This is the front half of an owl toy's housing. Datum: middle of the soles, on the plane y 0 where the rear half joins; y to the back, z up, in mm.

- Head: ball of radius 20.4 about (0, −3.1, 37.5), swinging freely, with a beak hanging low in front.
- Gear case: underside z 5.4, front y −12; it stands in this part. Its ears have half-round 3.5 seats at x ±15.2, z 20.6, and are clamped at y 3.6 by 1.7 screws from behind.
- Wings: 1.2 pins along y at x ±17.7, z 23.4, from y −6.8. Hinge tabs 3.2 high start at y −5.3. Folded, the wings lie 20.75 from the middle at z 19.3.
- Feet: from below, a 7 boss in the middle and 2 pegs at x ±5.8; floor at z 1.7.
- The breast shows seven painted feather marks.
- Must survive a 1 m drop in its parcel.
- 50,000 a year.

I mould this half in ABS, which is tough and takes paint, with 1.5 mm walls and 0.7° of draft, drawn forward from the seam. The outside is an egg of 20.5 mm radius, 0.25 mm inside the folded wings. A lip 0.65 mm wide and 0.7 mm high enters the rear half and lines up the seam.

The collar stands 0.55 mm clear of the head. Its edge slopes down 14.5° toward the front, which leaves room for the beak.

Two 1.2 mm rails carry the gear case at z 5.4, and taller ribs in front of it stop it at y −12. The screw bosses are 3.4 mm with 1.35 mm pilot holes, and their tips fit the seats in the ears. Each is tied by a rib to the boss that holds the wing's pin in a blind hole 1.5 mm deep. The wing windows are open at the seam, so the core can form them.

The feather marks are recesses 0.35 mm deep, which guide the paint.

CAD program (CadQuery, mm):

```python
"""Front body."""

from math import dist, radians, tan
import cadquery as cq

WALL = 1.5
RIB = 1.0
DRAFT = 0.7  # degrees
LIP_WIDE = 0.65
LIP_HIGH = 0.7
RUN_PLAY = 0.1
FAR = 60  # past every face of a piece
BOSS_D = 3.4
PILOT_D = 1.35
PILOT_DEEP = 5.5
EAR_THICK = 1.2
BOSS_CHAMFER = 0.3
BODY_R, WAIST_Z = 20.5, 19.3
BELLY_DEEP, SHOULDER_HIGH = 22.5, 30  # half axes of the egg below and above the waist
FLOOR_Z = 1.7
RIM_Z, RIM_SLOPE = 28.3, 14.5  # the collar rises toward the back
NECK_GAP = 0.55
BREAST_MARKS = [(-7.6, 18.2), (-2.6, 17.2), (2.6, 17.2), (7.6, 18.2), (-5.5, 14.4), (0, 13.5), (5.5, 14.4)]  # x, z of their lowest points
BREAST_MARK_WIDE, BREAST_MARK_HIGH, BREAST_MARK_THICK, BREAST_MARK_DEEP = 4, 2.2, 1.4, 0.35
BODY_SCREW_X, BODY_SCREW_Z, BODY_EAR_Y = 15.2, 20.6, 3.6
RAIL_X, RAIL_END_Y, RAIL_STOP_Z = 9, -1, 9  # the gear case stands on two rails of the front shell
WINDOW_Y, WINDOW_X, WINDOW_DRAFT, WING_PLAY = (-5.3, 3.3), 17.3, 0.55, 0.1
WING_HINGE_X = 17.7
WING_HINGE_Z = 23.4
WING_BARREL_R = 1.6
WING_PIN_D = 1.2
WING_PIN_Y = -6.8
SOCKET_BOSS_D = 7
SOLE_KEY_X, SOLE_KEY_D = 5.8, 2
PIVOT_Y, PIVOT_Z = -3.1, 37.5
HEAD_R = 20.4
AXLE_GRIP = 0.01

CASE_Y = (-12, 11.6)
CASE_Z = (5.4, 16.9)


def stud(start, way, d, long, taper=DRAFT):
    """A round boss of diameter d at start. It narrows along way; with a negative taper it widens."""
    return cq.Workplane(obj=cq.Solid.makeCone(d / 2, d / 2 - long * tan(radians(taper)), long, cq.Vector(*start), cq.Vector(*way)))


def drawn(middle, wide, high, start, end, taper=DRAFT, along=(1, 0)):
    """A rectangle about middle, in (x, z), drawn along Y from start to end, where it is narrower by its draft."""
    if taper < 0:  # drawn from its wide end
        growth = 2 * abs(end - start) * tan(radians(-taper))
        wide, high = wide + growth, high + growth
        start, end, taper = end, start, -taper
    plane = cq.Plane((middle[0], start, middle[1]), (along[0], 0, along[1]), (0, -1, 0))
    return cq.Workplane(plane).rect(wide, high).extrude(start - end, taper=taper)


def scallop(wide, high, thick):
    """A feather mark: a crescent that stands on its lowest point, with blunt horns."""
    horn = 0.3
    return (
        cq.Workplane("XZ", origin=(0, -BODY_R - 1, 0))
        .moveTo(-wide / 2, high)
        .threePointArc((0, 0), (wide / 2, high))
        .lineTo(wide / 2 - horn, high)
        .threePointArc((0, thick), (horn - wide / 2, high))
        .close()
        .extrude(-5)
    )


def egg_half(inset):
    """Half the section of an egg, from two quarter ellipses."""
    radius, below, above = BODY_R - inset, BELLY_DEEP - inset, SHOULDER_HIGH - inset
    return (
        cq.Workplane("XZ")
        .moveTo(0, WAIST_Z - below)
        .ellipseArc(radius, below, -90, 0)
        .ellipseArc(radius, above, 0, 90)
        .close()
    )


def screw_boss(x, z, tip_y, long):
    tip = stud((x, tip_y - BOSS_CHAMFER, z), (0, 1, 0), BOSS_D, BOSS_CHAMFER, 45)
    return tip.union(stud((x, tip_y - BOSS_CHAMFER, z), (0, -1, 0), BOSS_D, long, -DRAFT))


def pilot(mouth, way, deep=PILOT_DEEP, d=PILOT_D):
    return cq.Workplane(obj=cq.Solid.makeCylinder(d / 2, deep, cq.Vector(*mouth), cq.Vector(*way)))


def lip_section(inset):
    """Half the body's section, as high as the lip."""
    above_floor = cq.Workplane(origin=(0, 0, FLOOR_Z + inset)).box(2 * FAR, 2 * FAR, FAR, centered=(True, True, False))
    return egg_half(inset).extrude(-LIP_HIGH).intersect(above_floor)


def body_form(inset):
    """The front half of the body, inset under its skin; the floor has draft."""
    floor = cq.Plane((0, 0, FLOOR_Z + inset), (1, 0, 0), (0, tan(radians(DRAFT)), 1))
    return (
        egg_half(inset)
        .revolve(180, (0, 0, 0), (0, -1, 0))
        .cut(cq.Workplane(floor).rect(4 * FAR, 4 * FAR).extrude(-FAR))
    )


RIM_PLANE = cq.Plane((0, 0, RIM_Z), (1, 0, 0), (0, -tan(radians(RIM_SLOPE)), 1))

screw_at, pin_at = (BODY_SCREW_X, BODY_SCREW_Z), (WING_HINGE_X, WING_HINGE_Z)
tie_middle = ((screw_at[0] + pin_at[0]) / 2, (screw_at[1] + pin_at[1]) / 2)
tie_way = (pin_at[0] - screw_at[0], pin_at[1] - screw_at[1])
fittings = (
    screw_boss(*screw_at, BODY_EAR_Y, BODY_R)
    .union(stud((WING_HINGE_X, WINDOW_Y[0], WING_HINGE_Z), (0, -1, 0), 2 * WING_BARREL_R, 8, -DRAFT))
    .union(drawn(tie_middle, dist(screw_at, pin_at), RIB, WINDOW_Y[0], -BODY_R, -DRAFT, tie_way))  # ties the two bosses
    .union(drawn((RAIL_X, (FLOOR_Z + CASE_Z[0]) / 2), EAR_THICK, CASE_Z[0] - FLOOR_Z, CASE_Y[0], RAIL_END_Y, WINDOW_DRAFT))
    .union(drawn((RAIL_X, (FLOOR_Z + RAIL_STOP_Z) / 2), EAR_THICK, RAIL_STOP_Z - FLOOR_Z, CASE_Y[0], -BODY_R, -DRAFT))
    .mirror("YZ", union=True)
    .intersect(body_form(WALL / 2).union(cq.Workplane().box(2 * FAR, FAR, FAR, centered=(True, False, False))))
)

marks = cq.Workplane()
for x, z in BREAST_MARKS:
    marks = marks.union(scallop(BREAST_MARK_WIDE, BREAST_MARK_HIGH, BREAST_MARK_THICK).translate((x, 0, z)))
marks = marks.cut(body_form(BREAST_MARK_DEEP))

# The strip of the shell's seam that lies between two depths under its skin.
lip = lip_section(WALL - LIP_WIDE).cut(lip_section(WALL)).mirror("YZ", union=True)

head = (
    cq.Workplane()
    .sphere(HEAD_R + NECK_GAP)
    .rotate((0, 0, 0), (0, 0, 1), 90)
    .translate((0, PIVOT_Y, PIVOT_Z))
)

sole_notches = (
    cq.Workplane()
    .circle((SOCKET_BOSS_D + RUN_PLAY) / 2)
    .pushPoints([(-SOLE_KEY_X, 0), (SOLE_KEY_X, 0)])
    .circle((SOLE_KEY_D + RUN_PLAY) / 2)
    .extrude(FLOOR_Z + 2 * WALL)
)

shell = (
    body_form(0)
    .cut(body_form(WALL))
    .union(lip)
    .union(fittings)
    .cut(cq.Workplane(RIM_PLANE).rect(4 * FAR, 4 * FAR).extrude(FAR))
    .cut(head)
    .cut(marks)
)

# The part of both shoulder windows that lies in the front shell. Their upper edges stop the lifted wings.
for side in (-1, 1):
    window_middle = (side * (WINDOW_X + BODY_R + 1) / 2, WING_HINGE_Z)
    shell = shell.cut(drawn(window_middle, BODY_R + 1 - WINDOW_X, 2 * WING_BARREL_R + WING_PLAY, WINDOW_Y[0], 2 * LIP_HIGH, -WINDOW_DRAFT))

shell = shell.cut(sole_notches)
for side in (-1, 1):
    shell = shell.cut(pilot((side * BODY_SCREW_X, BODY_EAR_Y, BODY_SCREW_Z), (0, -1, 0)))
    shell = shell.cut(pilot((side * WING_HINGE_X, WING_PIN_Y, WING_HINGE_Z), (0, 1, 0), WINDOW_Y[0] - WING_PIN_Y, WING_PIN_D - AXLE_GRIP))

result = shell
```
